We need the bar that two hook-on forks hang from, at the front of a pallet fork frame. Measure from the frame's centreline and from the ground. The bar's top edge is at 483 mm, with the ISO 2328 class II lip: 16 mm wide at the edge, then a 20 degree flank at the back. It is welded between end plates 1,130 mm apart and against a beam whose front face is 20 mm behind the bar's own front and which spans heights 413 to 453 mm. A 60 mm spear sleeve crosses at the centre, its axis at 483 mm.

Each fork has a 100 mm shank, a 90 mm top hook and a 16 mm lock pin that drops 9 mm below the edge. Its 76 mm bottom hook is free within 150 mm of the centre and must be trapped whenever the fork is locked. Overall spread: 550 mm or less to at least 1,000 mm, in steps up to 100 mm a side. Each fork pulls 4.4 kN down and 6 kN forward. 2,000 a year, outdoors.

The lip and the lock positions have to be accurate; the rest is plain bar. I use sawn 70 × 20 mm S355 flat, which welds well, and mill lip, notches and sleeve seat in one set-up. Milling leaves 69 mm, so the bar laps 39 mm on the beam and can shift in the jig to set the edge height.

The notches are 19 mm wide and 10 mm deep, which gives the pin 3 mm sideways and 1 mm below. The first is 185 mm out: the bottom hook then spans 147 to 223 mm, nearly all of it trapped. A notch at 105 mm would leave it free. Five notches at 80 mm pitch end at 505 mm, where the top hook still clears the end plate by 15 mm. The spread runs from 470 to 1,110 mm.

A half-round seat of 30 mm radius at the centre takes the sleeve. The bar is powder coated with the frame.

The model, in FreeCAD:

```python
"""Upper rail."""

from math import radians, tan

import FreeCAD as App
import Part
from FreeCAD import Vector

SPAN = 1130  # between the end plates
RAIL_T = 20
UPPER_RAIL_H = 69
LIP_LAND, LIP_ANGLE = 16, 20  # ISO 2328 lip: its width at the edge, and the flank that widens from there
LIP_H = (RAIL_T - LIP_LAND) / tan(radians(LIP_ANGLE))
NOTCH_W, NOTCH_DEPTH, NOTCH_FIRST, NOTCH_PITCH, NOTCHES = 19, 10, 185, 80, 5
NOTCH_X = [NOTCH_FIRST + k * NOTCH_PITCH for k in range(NOTCHES)]
MAIN_D = 60


def rail_bar(height):
    """Flat bar along x, its lip upward at z = 0."""
    profile = [(0, 0), (0, -height), (RAIL_T, -height), (RAIL_T, -LIP_H), (LIP_LAND, 0), (0, 0)]
    wire = Part.makePolygon([Vector(-SPAN / 2, y, z) for y, z in profile])
    return Part.Face(wire).extrude(Vector(SPAN, 0, 0))


notches = [
    Part.makeBox(NOTCH_W, RAIL_T, 2 * NOTCH_DEPTH, Vector(side * x - NOTCH_W / 2, 0, -NOTCH_DEPTH))
    for side in (-1, 1)
    for x in NOTCH_X
]
main_notch = Part.makeCylinder(MAIN_D / 2, RAIL_T, Vector(0, 0, 0), Vector(0, 1, 0))

result = rail_bar(UPPER_RAIL_H).cut(notches).cut(main_notch).removeSplitter()
Part.show(result)
```
